This piece is the mouth of a pool cleaner: it stands on the floor, leads about 4 m³/h of water up into the body and carries a soft sealing disc that must turn freely round it. Heights are from the floor. The body ends in a level octagonal flange, 108.9 mm across flats, from 24.5 to 28 mm, with four tongues 24 mm wide that reach 57 mm from the centre; covers lie over it from 32.4 mm. The disc's hub has a 101 mm hole, lies between 6 and 11 mm, is 128 mm across and can stretch by a quarter, and on smooth floors it shuts off nearly all water from outside. Lifting the head may pull 60 N between foot and body, and the sunk head's weight acts up to 54 mm behind the centre. Grit of 4 mm must pass, in chlorinated water; 50,000 a year.

The foot has to snap over a rigid flange and be kind to pool liners, so it is moulded in TPU. A 128 mm octagon closes over the four tongues; 60 N on their 240 mm² is 0.25 MPa.

The disc runs on a 100 mm neck, between a 5.5 mm thick sole and two side lugs that start at 11.5 mm. That leaves 0.5 mm of play each way. The sole is 124 mm across, so its rear edge, at about 58 mm beside the wide channel, lies beyond the weight at 54 mm, and the disc still stretches over it.

Eight channels, 9 mm high, cut the sole into treads and leave 6 mm clear under the disc. When the disc seals on a smooth floor they run dry, so three windows pierce the neck above it, with about 490 mm² in all. Two jaws form the disc's groove, and one of them also forms the windows.

The model, in CadQuery:

```python
"""Foot. Soft foot: its octagon grips the body flange, and the disc runs between its sole and its two lugs."""

import math
import cadquery as cq

FLANGE_Z = 28
FOOT_AF, FOOT_LIP_AF, FOOT_Z, FOOT_EDGE_R = 128, 109, (22, 32), 2
FOOT_NECK_D, FOOT_BORE = 100, 89
SOLE_D, SOLE_T, SOLE_EDGE = 124, 5.5, 2  # wide enough to lie under the weight of the sunk head
CHANNELS, CHANNEL_W, REAR_CHANNEL_W, CHANNEL_H = 8, 16, 26, 9
WINDOWS, WINDOW_Z, WINDOW_R = [(-33.5, 13), (0, 32), (33.5, 13)], (12.5, 21.5), 2  # x and width: each lies over a channel
LUG_L, LUG_T, LUG_Z = 22, 5, 11.5
FLANGE_T, TONGUE_W, TONGUE_OUT = 3.5, 24, 2.5  # four tongues snap into the foot


def half_section(points):
    """The section (radius, station) of a round piece."""
    return cq.Workplane("XZ").polyline(points).close()


def octagon(across_flats, z):
    """The plan of the foot at a height."""
    r = across_flats / 2 / math.cos(math.pi / 8)
    points = [(r * math.cos(a), r * math.sin(a)) for a in (math.pi * (k + 0.5) / 4 for k in range(8))]
    return cq.Workplane("XY", origin=(0, 0, z)).polyline(points).close()


def tongues(gap):
    """The plan of the flange's tongues, with a gap round them."""
    return (
        cq.Workplane("XY", origin=(0, 0, FLANGE_Z - FLANGE_T))
        .polarArray(FOOT_LIP_AF / 2 + gap, 0, 360, 4)
        .rect(2 * TONGUE_OUT, TONGUE_W + 2 * gap)
    )


def sole_section():
    """The section of the foot's sole and of the neck that the disc runs on."""
    r, neck, top = SOLE_D / 2, FOOT_NECK_D / 2, FOOT_Z[0] + 1
    return half_section([(0, 0), (r - SOLE_EDGE, 0), (r, SOLE_EDGE), (r, SOLE_T - 0.8), (r - 0.8, SOLE_T), (neck, SOLE_T), (neck, top), (0, top)])


def foot_bore():
    """The section of the foot's mouth."""
    r, top = FOOT_BORE / 2, FLANGE_Z - FLANGE_T
    return half_section([(0, 0), (r + 2.5, 0), (r + 0.4, 2), (r, top), (0, top)])


def foot_windows():
    """The water's way through the back of the neck, between the disc and the octagon."""
    low, high = WINDOW_Z
    plan = cq.Sketch()
    for x, width in WINDOWS:
        plan = plan.push([(x, (low + high) / 2)]).rect(width, high - low)
    plan = plan.reset().vertices().fillet(WINDOW_R).reset()
    return (
        cq.Workplane("XZ", origin=(0, FOOT_NECK_D / 2 + 1, 0))
        .placeSketch(plan)
        .extrude(FOOT_NECK_D / 2, taper=0.6)
    )


low, high = FOOT_Z
foot = octagon(FOOT_AF, low).extrude(high - low).edges().fillet(FOOT_EDGE_R)
foot = foot.cut(octagon(FOOT_LIP_AF, FLANGE_Z - FLANGE_T).extrude(high))
mouth = foot.faces(">Z").val().innerWires()[0]
foot = foot.newObject(mouth.Edges()).fillet(1)
foot = (
    foot.cut(tongues(0.2).extrude(FLANGE_T))
    .union(sole_section().revolve(360, (0, 0), (0, 1)))
    .cut(foot_bore().revolve(360, (0, 0), (0, 1)))
    .cut(foot_windows())
)

lugs = (
    cq.Workplane("XY", origin=(0, 0, LUG_Z))
    .rarray(FOOT_AF - LUG_T - 3, 1, 2, 1)
    .rect(LUG_T, LUG_L)
    .extrude(low - LUG_Z + 1)
    .edges("|Z")
    .fillet(1.5)
)
foot = foot.union(lugs)

# water channels in the sole, the rear one wider
rear_channel = (
    cq.Workplane("XY")
    .center(0, FOOT_NECK_D / 2)
    .rect(REAR_CHANNEL_W, SOLE_D - FOOT_BORE)
    .extrude(CHANNEL_H, taper=3)
)
channels = (
    cq.Workplane("XY")
    .polarArray(FOOT_NECK_D / 2, 0, 360, CHANNELS)
    .rect(SOLE_D - FOOT_BORE, CHANNEL_W)
    .extrude(CHANNEL_H, taper=3)
    .union(rear_channel)
)
foot = foot.cut(channels)

result = foot
```
